Design the starboard fin of a drone's V-tail, without its moving rear part. Datum: s outward along the fin from the body's centre plane, y aft from the nose, heights from the body's lowest point, in mm.

- The fin plane leaves the centre plane at a height of 88, rises at 37° and is turned 5° nose down about y = 802.
- The body it sits on has half widths 60, 43, 34, bellies at 37, 58, 66 and backs at 144, 138, 134 high, at y = 690, 780, 824.
- Exposed area, with the moving part, at least 0.022 m². No point further than 210 sideways from the centre plane.
- Two 3 mm carbon rods carry it, at y = 734 and 802.
- The control surface hinges on the upper skin at y = 824, from s = 43 to the tip.
- A servo, 12 thick, on a frame 44 × 42, is centred at s = 109, y = 766.5. Its lead comes from the root at y = 749 and is unplugged from below.
- Lift up to 8 N. Outdoor use, 500 a year.

Weight at the tail upsets the balance, so the fin is moulded foam with the bending left to the two carbon rods.

The chord, control surface included, shrinks from about 180 mm at the body to 159 mm at s = 110, and the rounded tip ends at s = 236, or 188 mm sideways. That exposes about 0.026 m². The root is cut to the body's own surface, so it glues down without filler.

All recesses open on the underside, so one core forms them and the upper skin stays whole. The rods lie in grooves and end at s = 164 and 218. The servo pocket fits between them, with at least 9 mm of foam on either side. The fin is about 16 mm thick there, which leaves some 4 mm of foam over the servo. A channel, 4.3 mm wide at the skin and 4 mm at its roof, leads the wire from the root to a side pocket for the connector, and tape can close that pocket. Everything behind the hinge line is cut away for the control surface.

The model, in build123d:

```python
"""Right fin, drawn flat in its own plane: x = -s, y aft from the nose, z up from the chord plane. It is built as the left fin, with x = s, and mirrored at the end."""

import functools
import math
from build123d import *

HULL = [(0, 4, 56, 64, 2), (3, 12, 48, 72, 2), (10, 22, 39, 81, 2.1), (22, 32, 30, 90, 2.2), (60, 51, 16, 106, 2.3),
        (105, 66, 8, 120, 2.4), (163, 80, 3, 133, 2.5), (255, 90, 0.3, 149, 2.6), (360, 88, 0.3, 158, 2.7),
        (450, 81, 1, 160, 2.8), (550, 74, 7, 157, 2.8), (642, 68, 24, 149, 2.6), (690, 60, 37, 144, 2.5),
        (780, 43, 58, 138, 2.2), (824, 34, 66, 134, 2), (872, 22, 78, 122, 2)]
SEAM_LEAN = 0.04  # draft at the centre seam
GLUE = 0.05
DRAFT = 1
CHORD_STEPS = (0, 1, 4, 10, 20, 33, 50, 65, 77, 88, 100)
FIN_SIDE = (0, 1.2, 2.3, 3.3, 4.0, 4.2, 4.2, 4.05, 3.22, 1.68, 0)
AFT_SLOPE, EDGE = 0.14, 3
WIRE_W = 4.5
FIN_ANGLE, FIN_Z = 37, 88
FIN_INCIDENCE = 5  # nose down about the rear stiffener, so that it cruises with the ruddervators nearly level
FIN = [(20, 670, 864), (110, 699, 858), (165, 719, 854.4), (205, 741, 851.8), (224, 762, 850.5), (233, 795, 850), (236, 835, 849.7)]
RUDDER_Y = 824
RUDDER_HORN = 122
STIFFENERS = ((734, 164), (802, 218))
STIFFENER_D = 3
FIN_PIVOT = STIFFENERS[1][0]
FIN_AT = Location((0, FIN_PIVOT, FIN_Z), (0, -FIN_ANGLE, 0)) * Rot(FIN_INCIDENCE, 0, 0) * Pos(0, -FIN_PIVOT, 0)
HINGE_GAP = 0.4
TAPE_T = 0.15
LINK = 52
SERVO_Z = -8.5
SERVO_T = 12
SERVO_SHAFT = 5.5
BAY_X, BAY_L, BAY_W, BAY_Y = -13, 44, 42, -LINK - SERVO_SHAFT
LEAD_Z = SERVO_Z + 1
SERVO_FOOT = -32
CONNECTOR, CONNECTOR_AT, LEAD_TURN = (10.5, 24, 4), (-54, -56), 7
LEAD_POCKET = ((-59.6, -34), (-78, -34))
LEAD_CHEEK = (4.5, 16)
LOOM_Y = CONNECTOR_AT[1] - CONNECTOR[1] / 2 - LEAD_TURN
FIN_WIRE_Y = RUDDER_Y + LOOM_Y
PLASTIC = 1.5
FRAME_H = 4.5
COVER_Z = SERVO_Z - SERVO_T / 2 - PLASTIC


def sin(degrees):
    return math.sin(math.radians(degrees))


def cos(degrees):
    return math.cos(math.radians(degrees))


def tan(degrees):
    return math.tan(math.radians(degrees))


def block(x, y, z):
    """A box between two x, two y and two z."""
    return Solid.make_box(x[1] - x[0], y[1] - y[0], z[1] - z[0], Plane((x[0], y[0], z[0])))


def prism(points, way):
    return Solid.extrude(Face(Wire.make_polygon(points)), way)


def ruled(*outlines):
    return Solid.make_loft([Wire.make_polygon(points) for points in outlines], ruled=True)


def pocket(x, y, z):
    """A box that is x by y at the first z and narrows toward the second, by the draft."""
    less = abs(z[1] - z[0]) * tan(DRAFT)
    return ruled(*([(x[0] + k, y[0] + k, h), (x[1] - k, y[0] + k, h), (x[1] - k, y[1] - k, h), (x[0] + k, y[1] - k, h)] for h, k in zip(z, (0, less))))


def even(rows, shares):
    """Rows at those shares of the way along curves that pass through the given rows and never overshoot them."""
    steps = [math.hypot(b[0] - a[0], max(abs(v - u) for u, v in zip(a[1:], b[1:]))) for a, b in zip(rows, rows[1:])]
    rates = [[(v - u) / h for u, v in zip(a, b)] for a, b, h in zip(rows, rows[1:], steps)]
    slopes = [rates[0], *([2 * p * q / (p + q) if p * q > 0 else 0 for p, q in zip(a, b)] for a, b in zip(rates, rates[1:])), rates[-1]]
    out = []
    for share in shares:
        s, k = share * sum(steps), 0
        while k < len(steps) - 1 and s > steps[k]:
            s, k = s - steps[k], k + 1
        t, h = s / steps[k], steps[k]
        out.append([(1 + 2 * t) * (1 - t) ** 2 * a + t * (1 - t) ** 2 * h * p + t * t * (3 - 2 * t) * b + t * t * (t - 1) * h * q
                    for a, b, p, q in zip(rows[k], rows[k + 1], slopes[k], slopes[k + 1])])
    return out


def flank(row, side=1):
    """One side of a fuselage section, from the belly seam to the back seam."""
    y, half, low, high, n = row
    points = []
    for k in range(11):
        s, c = sin(18 * k), cos(18 * k)
        r = (abs(s) ** n + abs(c) ** n) ** (-1 / n)
        points.append(Vector(side * half * r * s, y, (low + high) / 2 - (high - low) / 2 * r * c))
    run = half * math.pi / 10
    return Edge.make_spline(points, [Vector(side * way, 0, SEAM_LEAN) * run for way in (1, -1)], parameters=list(range(11)), scale=False)


def hull_section(row, whole=True):
    return Wire([flank(row), flank(row, -1) if whole else Edge.make_line((0, row[0], row[2]), (0, row[0], row[3]))])


@functools.cache
def hull(whole=False):
    return Solid.make_loft([hull_section(row, whole) for row in even(HULL, [(k / 28) ** 1.5 for k in range(29)])])


def aerofoil(nose, tail, top, bottom):
    chord = tail - nose
    upper, lower = ([Vector(nose + chord * u / 100, way * (chord * h / 100 + EDGE / 2 * (1 - (1 - u / 100) ** 4))) for u, h in zip(CHORD_STEPS, heights)]
                    for heights, way in ((top, 1), (bottom, -1)))
    marks = [u ** 0.65 for u in CHORD_STEPS]
    skin = Edge.make_spline(upper[::-1] + lower[1:], parameters=[-m for m in marks[::-1]] + marks[1:])
    return Wire([skin, Edge.make_line(lower[-1], upper[-1])])


def panel(rows, top, bottom):
    return Solid.make_loft([Plane.YZ.offset(x) * aerofoil(nose, tail, top, bottom) for x, nose, tail in even(rows, [1 - (1 - k / 22) ** 1.6 for k in range(23)])])


@functools.cache
def fin_skin():
    return panel(FIN, FIN_SIDE, FIN_SIDE)


def hinge_place(rows, x, y):
    """The linkage's frame: on the tape, at the horn."""
    (x0, _, tail0), (x1, _, tail1) = rows[:2]
    sweep = (tail1 - tail0) / (x1 - x0)
    z = EDGE / 2 + AFT_SLOPE * (tail0 + sweep * (x - x0) - y) + TAPE_T / 2 + GLUE
    return Location(Plane((x, y, z), (1, 0, AFT_SLOPE * sweep), (-AFT_SLOPE * sweep, 0, 1)))


RUDDER_HINGE = hinge_place(FIN, RUDDER_HORN, RUDDER_Y)


def lead_pocket():
    """Open to the underside, beside the servo: its lead is plugged in here, the connector is tucked in between the wall and a cheek, and tape shuts it."""
    (x, y), (width, length), z = CONNECTOR_AT, LEAD_CHEEK, (COVER_Z - 8, LEAD_Z + CONNECTOR[2] / 2 + 0.3)
    side = x + CONNECTOR[0] / 2
    return pocket(*LEAD_POCKET, z) - pocket((side, side + width), (y - 3 - length / 2, y - 3 + length / 2), (z[1] + 1, z[0] - 1))


def servo_bay():
    """The pockets for a servo's frame, for the servo and for its connector, and the plug's way over the frame, in the linkage's frame."""
    x, y = lambda less: (BAY_X - BAY_L / 2 + less, BAY_X + BAY_L / 2 - less), lambda less: (BAY_Y - BAY_W / 2 + less, BAY_Y + BAY_W / 2 - less)
    return [block(x(-GLUE), y(-GLUE), (COVER_Z - 8, COVER_Z + PLASTIC + FRAME_H + GLUE)), pocket(x(PLASTIC), y(PLASTIC), (COVER_Z, SERVO_Z + SERVO_T / 2 + 0.3)),
            lead_pocket(), pocket((LEAD_POCKET[0][1] - 2, SERVO_FOOT + 1), y(PLASTIC), (COVER_Z, LEAD_Z + CONNECTOR[2] / 2 + 0.3))]


def spar_groove(y, z, d, x):
    r = d / 2 + GLUE
    with BuildPart() as part:
        with BuildSketch(Plane.YZ.offset(x[0])):
            with BuildLine():
                ThreePointArc((y - r, z), (y, z + r), (y + r, z))
                Polyline((y + r, z), (y + r + 0.3, -25), (y - r - 0.3, -25), (y - r, z))
            make_face()
        extrude(amount=x[1] - x[0])
    return part.part


def surface_notch(x):
    """What a control surface takes out of its wing or fin, in the linkage's frame."""
    return prism([(x[0], -HINGE_GAP + 0.2, 6), (x[0], 80, 6), (x[0], 80, -25), (x[0], -HINGE_GAP - 0.8, -25)], (x[1] - x[0], 0, 0))


def fin_hollows():
    """All that the core forms in a fin."""
    return [*(spar_groove(y, 0, STIFFENER_D, (10, end + 0.5)) for y, end in STIFFENERS),
            pocket((30, RUDDER_HORN + CONNECTOR_AT[0]), (FIN_WIRE_Y - WIRE_W / 2, FIN_WIRE_Y + WIRE_W / 2), (-14, 0.8)),
            *(RUDDER_HINGE * cut for cut in (*servo_bay(), surface_notch((-RUDDER_HORN, 130))))]


@functools.cache
def fin_outside():
    return fin_skin() - FIN_AT.inverse() * hull(True)


@functools.cache
def make_left_fin():
    with BuildPart() as part:
        add(fin_outside())
        for hollow in fin_hollows():
            add(hollow, mode=Mode.SUBTRACT)
    return part.part


piece = make_left_fin()

with BuildPart() as part:
    add(piece)
    mirror(about=Plane.YZ, mode=Mode.REPLACE)

result = part.part
```
